A drill rig has ten pivot pins, and four columns that stand with a spigot in a foot plate. Each needs something on its end to keep it from working out. One piece is to serve all fourteen places, so 560 a year.

- Pins are 40 or 50 mm and end flush with the lug's face. Column spigots are 50 mm and end 1 mm inside theirs.
- Every end has an M16 thread on its axis.
- The holes open to 52 mm at their mouths.
- At two places the piece is brought in through a 76 mm hole, and only 27 mm lies between the lug's face and the next plate, bolt head included.
- The bolt clamps with about 30 kN.
- Wet, dusty, shaken.

With one piece for fourteen places, the largest hole and the tightest access set the diameter. At 66 mm it covers the 52 mm mouth with 7 mm of bearing all round, and still goes through the 76 mm hole with 5 mm a side.

At the columns the spigot ends short, so the disc is clamped like a plate over a hole, and bends. In 10 mm of S355 the bolt's 30 kN brings the edge of the hole close to yield; that is why the bolt's torque has to be limited. With a 10 mm bolt head it takes 20 of the 27 mm available.

A plain disc needs no machining. Laser cutting gives the outside and the 17.5 mm hole for M16 at once, and zinc plating protects both faces. There is no wrong way round to fit it.

The part in FreeCAD (millimetres):

```python
"""Pin cap."""

import FreeCAD as App
import Part
from FreeCAD import Vector

THIN = 10
CLEAR = {16: 17.5}  # ISO 273
PIN_CAP_D = 66


def tube(bore, d, z0, z1):
    base = Vector(0, 0, z0)
    outer = Part.makeCylinder(d / 2, z1 - z0, base)
    return outer.cut(Part.makeCylinder(bore / 2, z1 - z0, base))


def make_pin_cap():
    return tube(CLEAR[16], PIN_CAP_D, 0, THIN)


result = make_pin_cap()
Part.show(result)
```
